Halfway along a steering servo's gear train, this wheel is driven by a case-hardened 13-tooth pinion (module 0.3, 20°, shifted +0.3) at 7.05 mm centres, with 30 N on the teeth at stall and up to 870 rpm in grease. It is pressed onto the stub of a 19-tooth pinion of module 0.3, ground to 5.7 mm over its tips and 1.6 mm long. Taking that pinion's shoulder as zero, another wheel turns 0.3 mm below, a fixed thrust face stands 1.8 mm above, and the driving teeth reach up to 1.6 mm. The case wall is about 5.5 mm from the axis. Plan for 20,000 a year.

34 teeth complete the 47 that the centres allow. Shifted inwards by 0.3 to match the pinion, the wheel's tips reach 5.31 mm, just inside the wall.

The face is 1.5 mm wide, so it stays within the driving teeth and leaves 0.1 mm of the stub proud for thrust. On that width the flank pressure is 0.418 × √(32 N × 206,000 / (1.5 × 0.48)) ≈ 1,260 MPa. Brass would dent, so the wheel is cut from quenched and tempered 42CrMo4 bar, which can still be broached and hobbed without a later heat treatment to distort it.

The bore of 5.1 mm clears the stub's tooth roots. Nineteen broached slots take its teeth, 0.015 mm tight over the ground tips.

The model, in build123d:

```python
"""Third wheel."""

from math import acos, cos, degrees, pi, radians, sin, tan
from typing import NamedTuple
from build123d import *

class Gear(NamedTuple):
    module: float
    teeth: int
    shift: float
    z: float  # underside of the teeth
    width: float
    bore: float
    backlash: float = 0.02  # by which its teeth are thinned

    @property
    def pitch_r(self):
        return self.module * self.teeth / 2

    @property
    def tip_r(self):
        return self.pitch_r + self.module * (1 + self.shift)

    @property
    def root_r(self):
        return self.tip_r - 2.25 * self.module

    @property
    def top(self):
        return self.z + self.width


FINE = 0.3
SHIFT = 0.3
PRESSURE_ANGLE = 20
PIN_D = 2
SLOW_PLAY = 0.02
PINION_3 = Gear(FINE, 19, 0, 19.45, 2.65, PIN_D + SLOW_PLAY)
WHEEL_3 = Gear(FINE, 34, -SHIFT, PINION_3.top, 1.5, 5.1)
STUB_PRESS = 0.015


def polar(centre, radius, angle):
    return centre[0] + radius * cos(radians(angle)), centre[1] + radius * sin(radians(angle))


def teeth_plan(gear):
    """Involute teeth; the first points along +x."""
    alpha = radians(PRESSURE_ANGLE)
    base_r = gear.pitch_r * cos(alpha)
    thickness = gear.module * (pi / 2 + 2 * gear.shift * tan(alpha)) - gear.backlash

    def half_angle(r):
        roll = acos(min(base_r / r, 1))
        return degrees(thickness / (2 * gear.pitch_r) + tan(alpha) - alpha - tan(roll) + roll)

    start_r = max(base_r, gear.root_r)
    radii = [start_r + (gear.tip_r - start_r) * k for k in (0, 0.15, 0.4, 0.7, 1)]
    step = 360 / gear.teeth
    with BuildSketch(mode=Mode.PRIVATE) as plan:
        with BuildLine():
            for k in range(gear.teeth):
                rise, fall = ([polar((0, 0), r, k * step + s * half_angle(r)) for r in radii] for s in (-1, 1))
                foot, heel, next_foot = (polar((0, 0), gear.root_r, n * step + s * half_angle(start_r)) for n, s in ((k, -1), (k, 1), (k + 1, -1)))
                if start_r > gear.root_r:
                    Line(foot, rise[0])
                    Line(fall[0], heel)
                Spline(rise)
                RadiusArc(rise[-1], fall[-1], -gear.tip_r)
                Spline(fall)
                RadiusArc(heel, next_foot, -gear.root_r)
        make_face()
    return plan.sketch


def hole_plan(gear, mate):
    """A wheel's drilled and broached hole: a slot for each stub tooth of the pinion that it is pressed onto."""
    with BuildSketch(mode=Mode.PRIVATE) as plan:
        add(teeth_plan(mate._replace(backlash=0)))
        Circle(mate.pitch_r - STUB_PRESS / 2, mode=Mode.INTERSECT)
        Circle(gear.bore / 2)
    return plan.sketch


gear = WHEEL_3
mate = PINION_3

with BuildPart() as part:
    extrude(teeth_plan(gear), gear.width, dir=(0, 0, 1))
    extrude(hole_plan(gear, mate), gear.width, dir=(0, 0, 1), mode=Mode.SUBTRACT)

result = part.part
```
